Five thin cables, a bundle of 12 mm, enter a steel tube that turns half a turn each way with a robot's forearm. The tube's mouth would wear them. A guide that stands still is wanted in front of it, 200 a year.

Measure from the step at the bottom of a 30 mm seat, 9 mm deep.

- A shaft seal, 7 mm wide, fills the outer part of the seat and is pressed in last.
- The tube runs in the seal and ends 3 mm outside the step. Its bore is 17 mm, opening to 18 mm at the end.
- Behind the step a 22 mm hole leads inward. A 24 mm cross hole, centred 18 mm behind the step, brings the cables in from the side.
- The cables slide and twist; some grease may reach them.

The cables rub here at every roll of the forearm, so I want a smooth, slippery plastic. Acetal turns cleanly from rod and doesn't mind grease.

The bore is 16 mm, which passes the 12 mm bundle and stands 0.5 mm inside the tube's bore all round. The cables touch the bush and not the turning edge. Where they bend in from the side, the mouth has a 2.5 mm radius. The bore's other end, toward the tube, has a 1 mm radius. The cables rub there too, and a sharp corner that stands 0.5 mm inside the tube's bore would wear them at every roll.

A flange, 29.8 mm across and 2 mm thick, fills the rest of the seat between step and seal. The seal thus holds the bush, and it needs no screw or glue. It also leaves 1 mm to the tube's end, so nothing turning touches it. The 21.8 mm body reaches 6 mm behind the step, just to the edge of the cross hole. Both diameters are 0.2 mm under their seats and slip in by hand.

The part in CadQuery (millimetres):

```python
"""Cable bush. z = 0 is the flange's face against the seal, and z points inward, toward the cross hole; the seat's step lies at z = 2."""

import cadquery as cq

J4_TUBE_SEAL = (20, 30, 7)  # a wall with a seal parts the gears' grease from the pocket where the wrist's leads turn into their tube
BUSH_BORE, BUSH_L, BUSH_FLANGE, BUSH_MOUTH_R, BUSH_END_R = 16, 8, 2, 2.5, 1  # stands still behind the seal, and keeps the leads off the mouth of the turning tube
J4_SEAL_SEAT_D = J4_TUBE_SEAL[1]
J4_TUBE_HOLE_D = 22

round_piece = (
    cq.Workplane("XY")
    .circle((J4_SEAL_SEAT_D - 0.2) / 2)
    .extrude(BUSH_FLANGE)
    .faces(">Z")
    .workplane()
    .circle((J4_TUBE_HOLE_D - 0.2) / 2)
    .extrude(BUSH_L - BUSH_FLANGE)
    .faces(">Z")
    .workplane()
    .hole(BUSH_BORE)
)

# the leads rub at both ends of the bore
round_piece = round_piece.faces("<Z").edges(cq.selectors.RadiusNthSelector(0)).fillet(BUSH_END_R)
round_piece = round_piece.faces(">Z").edges(cq.selectors.RadiusNthSelector(0)).fillet(BUSH_MOUTH_R)

result = round_piece
```
